Oil reaches the ram of a lift table through a hose that must lie alongside the barrel. This part takes the hose's adaptor and leads the oil into the ram's steel base.

Measured from the ram's axis and, along it, from its lower pin:
- a flat on the base, 22.5 mm from the axis, 21.8 mm wide, running from 11 to 41 mm;
- a 5 mm oil way in that flat, at 21 mm;
- the port: G1/4, parallel to the ram, 52 mm from the axis, its mouth at 37 mm. The adaptor's stud is 11 mm long and seals on a face 20 mm across.

Two ears stand 51 mm apart, astride the ram. Pressure is 250 bar at work, and 400 if an overload taken at height is lowered. The joint to the base must never leak or loosen. 500 a year.

Oil has to turn a right angle in a short space at up to 400 bar, and the joint must be permanent. I weld a small block to the flat, so it is S355, milled from a sawn piece.

The block is 21 wide: enough for the 20 sealing face, just inside the 21.8 flat, and well clear of the ears. It is 22 high on a flat 30 long, which leaves 4 at each end for the weld. The outer end is rounded about the port.

The port is tapped 13 deep for the 11 stud, with its core drilled on to 16.5. A 5 way from the welded face meets it there, in line with the base's own. No plug is needed, since that drilling's mouth is sealed by the weld round the block.

Beside the thread 3.9 of wall remains. That is a thick wall for its bore, so the stress peaks on the inside: at 400 bar it is about 40 x (10.5^2 + 6.6^2) / (10.5^2 - 6.6^2) = 92 N/mm2.

The part in FreeCAD (millimetres):

```python
"""Inlet elbow. About its G1/4 port."""

from math import radians, tan
import FreeCAD as App
import Part
from FreeCAD import Vector

RIGHT = Vector(1, 0, 0)
DOWN = Vector(0, 0, -1)
DRILL_POINT = 140
POINT_SLOPE = 1 / tan(radians(DRILL_POINT / 2))
G14 = 13.16
G14_PITCH = 1.337
G14_DEPTH = 12.5
ELBOW_SEAT = 22.5
ELBOW_REACH = 52
ELBOW_TOP = 37
ELBOW_W = 21
ELBOW_H = 22
INLET_AT, OIL_WAY = 21, 5


def blind_drilling(at, way, *steps):
    """A stepped blind hole, with the point that each twist drill leaves."""
    rooms = []
    for d, depth, *how in steps:
        rooms.append(Part.makeCylinder(d / 2, depth, at, way))
        if "tap" not in how:
            rooms.append(Part.makeCone(d / 2, 0, d / 2 * POINT_SLOPE, at + way * depth, way))
    return rooms[0].multiFuse(rooms[1:]).removeSplitter()


def tap(d, depth, pitch, core):
    """The steps of a tapped hole: the thread, and its core."""
    return (d, depth, "tap"), (round(d - pitch, 1), core)


ELBOW_HOLES = [(Vector(0, 0, 0), DOWN, *tap(G14, G14_DEPTH + 0.5, G14_PITCH, core=ELBOW_TOP - INLET_AT + 0.5)),
               (Vector(ELBOW_SEAT - ELBOW_REACH, 0, INLET_AT - ELBOW_TOP), RIGHT, (OIL_WAY, ELBOW_REACH - ELBOW_SEAT - 2))]

back, side = ELBOW_SEAT - ELBOW_REACH, ELBOW_W / 2
nose = Part.Arc(Vector(0, -side, 0), Vector(side, 0, 0), Vector(0, side, 0)).toShape()
sides = Part.makePolygon([Vector(0, side, 0), Vector(back, side, 0), Vector(back, -side, 0), Vector(0, -side, 0)])
part = Part.Face(Part.Wire([nose] + sides.Edges)).extrude(DOWN * ELBOW_H)
for hole in ELBOW_HOLES:
    part = part.cut(blind_drilling(*hole))

result = part.removeSplitter()
Part.show(result)
```
